The handle of this small vise is a bar that slides through the screw's head, so that the user gets a long arm on either side. The head is 11.5 mm across with a 3.9 mm cross hole.

A plastic cap closes each end. Caps are 12.5 mm long with a bore 3.4 mm across and 10 deep, and they are pushed on by hand after the bar is through. They must not come off in use.

With the bar slid to one side, the middle of the far cap should be about 30 mm from the screw's axis. A rough user pulls there with 50 N, and the bar must stay straight. It is handled all day with slightly oily fingers. The factory needs 50,000 a year.

With 10 mm in each cap, a 50 mm bar can slide 18.5 mm through the head. The far cap's middle is then 30.5 mm from the axis.

The bar is 3.5 mm wire, a size that passes the 3.9 mm hole freely. At 50 N it bends where it leaves the head: 50 × 24.75 = 1,240 Nmm on a 4.21 mm³ section, or 294 MPa. Soft wire would be close to a permanent bend, so I use 23MnB4 and harden it. Nickel plating stands up to handling.

Both ends are chamfered by 0.4 mm to enter the caps, whose bores are 0.1 mm smaller than the wire. Plain ends can't be trusted to keep the caps on, as the plastic relaxes, so knurls are rolled over the last 8 mm of each end before the bar is hardened. They are 3.7 mm across when plated: 0.3 mm more than the caps' bores, which leaves 0.2 mm to pass the head's hole. The model shows them plain, at their full width.

The model, in FreeCAD:

```python
"""Handle bar."""

import FreeCAD as App
import Part
from FreeCAD import Vector

BAR_D, BAR_L, BAR_CHAMFER = 3.5, 50, 0.4
KNURL_D, KNURL_L = 3.7, 8  # rolled knurls that hold the caps, plated size, drawn plain

core_l = BAR_L - 2 * KNURL_L
core = Part.makeCylinder(BAR_D / 2, core_l, Vector(0, 0, -core_l / 2))
top = Part.makeCylinder(KNURL_D / 2, KNURL_L, Vector(0, 0, core_l / 2))
bottom = Part.makeCylinder(KNURL_D / 2, KNURL_L, Vector(0, 0, -BAR_L / 2))
bar = core.multiFuse([top, bottom]).removeSplitter()

end_edges = [e for e in bar.Edges if abs(e.CenterOfMass.z) > BAR_L / 2 - 0.001]
result = bar.makeChamfer(BAR_CHAMFER, end_edges)
Part.show(result)
```
